- Body of the motor that tilts a drone's camera, one on each side. 60 a year.
- Datum: the tilt axis and the housing's face toward the camera.
- Bearing, 24 outside: 2 to 7 behind the face. Stator, 50 across: 11 to 25; its coils reach 3 further each way, 46.8 across.
- A lid, 51.4 across, fills 29 to 36 and holds the second bearing. It has four radial M3 threads at 32.5, at 65°, 115°, 245° and 295° from the arm.
- The arm, a 20 mm tube, comes in square to the axis, 18 behind the face.
- On one side a 7 mm rubber buffer at radius 18 reaches 4 into the face. From the arm's direction it swings 47° one way and 92° the other, and must stop there.
- Load: 91 N on the axis, 1.2 N·m from its own motor, and 2.4 N·m at the stop, where both sides' motors push.

Bearing, stator and lid must share one axis, so I bore all their seats in a single piece of 6061-T6, milled from solid. It also carries the motor's heat away.

The body is 56 mm across, which leaves 3 mm of wall round the stator and 2.2 mm round the lid. A 48 mm bore before the stator clears its coils and forms the ledge that it rests on. The bearing sits 0.01 mm tight against a 2 mm lip.

The arm is bonded 25 mm deep in a round tail, and a set screw gives it a second hold. Its bore stops 4 mm short of the stator.

A curved track in the face, 7.6 mm wide and 4.5 mm deep, takes the buffer, and its two ends are the tilt stops. The track leaves 2.2 mm of metal to the bearing's seat. The same housing serves both sides.

CAD program (build123d, mm):

```python
"""Small housing."""

import math
from types import SimpleNamespace
from build123d import *

M3_CLEAR = 3.4
LEAD_IN = 0.5
GLUE = 0.06
RING_FIT = 0.01
STOP_D = 4
STOP_FIT = STOP_D - 0.01
ROLL_RANGE = 47
TILT_RANGE = (-47, 92)
BUFFER_D = 7
ROLL_STOP_R = 24
TILT_STOP_R = 18
STOP_PLAY = 0.3
TRACK_DEPTH = 4.5
TILT_X = 117
LIP = 2
SHIELD_SCREWS = (65, 115, 245, 295)
PAN_ARM_D = 30
ROLL_ARM_D = 20
TILT_BEVEL, TAIL_ROOT = 4, 32
CAGE_X = 104
STAND_D = 16
DECK_SCREWS = [(55, -13), (55, 13), (-52, 0)]


def drive_size(stator, stack, coil, rim, gap_d, bore, bearing, way, pin, tails, tail_wall=3, taper=(2.5, 2.5)):
    """Sizes of a gimbal drive; z counts from the housing's output face. tails: side, tube, its height, reach, and the tail's span in z."""
    stack_z = LIP + bearing[2] + 1 + coil
    shield_z = stack_z + stack + coil + 1
    return SimpleNamespace(stator=stator, stack=stack, coil=coil, rim=rim, gap_d=gap_d, bore=bore, bearing=bearing, way=way, pin=pin, tails=tails, tail_wall=tail_wall, taper=taper,
                           stack_z=stack_z, shield_z=shield_z, length=shield_z + bearing[2] + LIP, d=stator + 6, floor=stator / 2 + 4, peg=tails[0][3] - 9,
                           lead_r=(stator / 2 - rim + gap_d / 2 + 1.3) / 2)


LARGE = drive_size(70, 18, 5, 2, 51, 40, (20, 32, 7), 12.5, 9, [(1, PAN_ARM_D, 24, 72, (0, 48)), (-1, STAND_D, 11, 62, (0, 48))])
SMALL = drive_size(50, 14, 3, 1.6, 35, 26, (15, 24, 5), 10, TILT_X - CAGE_X, [(1, ROLL_ARM_D, 18, 54, (5, 31))], 2.8, (4.4, 5.5))


def polar(r, angle, about=(0, 0)):
    return about[0] + r * math.cos(math.radians(angle)), about[1] + r * math.sin(math.radians(angle))


ROLL_BUFFERS = [polar(ROLL_STOP_R, 90 + side * (ROLL_RANGE + math.degrees(math.asin((BUFFER_D + STOP_D) / 2 / ROLL_STOP_R)))) for side in (-1, 1)]
LOW = (Align.CENTER, Align.CENTER, Align.MIN)
CUT = Mode.SUBTRACT
UP = (0, 0, 1)
DOWN = (0, 0, -1)
RIGHT = (1, 0, 0)
BACK = (0, 1, 0)


def facing(at, way, x=None):
    """A place whose z axis points along way."""
    return Plane(at, x_dir=x, z_dir=way).location


def boss(d, at, way, height, mode=Mode.ADD):
    with Locations(facing(at, way)):
        Cylinder(d / 2, height, align=LOW, mode=mode)


def drill(d, at, way, depth):
    boss(d, at, way, depth, CUT)


def seat(d, at, way, depth):
    """A bore with a lead-in at its mouth."""
    drill(d, at, way, depth)
    with Locations(facing(at, way)):
        Cone(d / 2 + LEAD_IN, d / 2 - LEAD_IN, 2 * LEAD_IN, align=LOW, mode=CUT)


def block(xs, ys, zs, mode=Mode.ADD):
    with Locations((sum(xs) / 2, sum(ys) / 2, sum(zs) / 2)):
        Box(abs(xs[1] - xs[0]), abs(ys[1] - ys[0]), abs(zs[1] - zs[0]), mode=mode)


size = SMALL

_, bearing_d, bearing_w = size.bearing
with BuildPart() as part:
    Cylinder(size.d / 2, size.length, align=LOW)
    for side, d, _, reach, (low, high) in size.tails:
        with BuildSketch(Plane.XY.offset(low)) as tail:
            Circle(size.d / 2)
            with Locations((side * reach / 2, 0)):
                Rectangle(reach, d + 6)
            fillet([v for v in tail.vertices() if abs(abs(v.Y) - d / 2 - 3) < 0.01 and abs(v.X) < size.d / 2], 9)
        extrude(amount=high - low)
    if size is SMALL:
        _, d, z, reach, span = size.tails[0]
        block((TAIL_ROOT, reach), (-d, d), span, CUT)
        boss(d + 2 * size.tail_wall, (TAIL_ROOT, 0, z), RIGHT, reach - TAIL_ROOT)
        chamfer(part.edges().group_by(Axis.Z)[0], TILT_BEVEL)
    drill(bearing_d - 2.5, (0, 0, 0), UP, LIP)
    seat(bearing_d - RING_FIT, (0, 0, LIP + bearing_w), DOWN, bearing_w)
    drill(size.stator - size.rim * 1.25, (0, 0, LIP + bearing_w), UP, size.length)
    drill(size.stator + GLUE, (0, 0, size.stack_z), UP, size.length)
    seat(size.stator + 1.5, (0, 0, size.length), DOWN, size.length - size.shield_z)
    for side, d, z, reach, _ in size.tails:
        seat(d + GLUE, (side * reach, 0, z), (-side, 0, 0), reach - size.floor)
    drill(3, (size.peg, 0, size.tails[0][2]), BACK, size.d)
    for angle in SHIELD_SCREWS:
        drill(M3_CLEAR, (0, 0, (size.shield_z + size.length) / 2), (*polar(1, angle), 0), size.d)
    if size is LARGE:
        for x, y in DECK_SCREWS:
            drill(3, (x, y, size.length), DOWN, 8)
        for x, y in ROLL_BUFFERS:
            drill(STOP_FIT, (x, y, 0), UP, LIP + bearing_w)
    else:
        first, last = (angle - side * math.degrees(STOP_PLAY / TILT_STOP_R) for angle, side in zip(TILT_RANGE, (-1, 1)))
        with BuildSketch():  # track of the tilt stop
            SlotArc(Edge.make_circle(TILT_STOP_R, end_angle=last - first, start_angle=0), BUFFER_D + 2 * STOP_PLAY, rotation=first)
        extrude(amount=TRACK_DEPTH, mode=CUT)

result = part.part
```
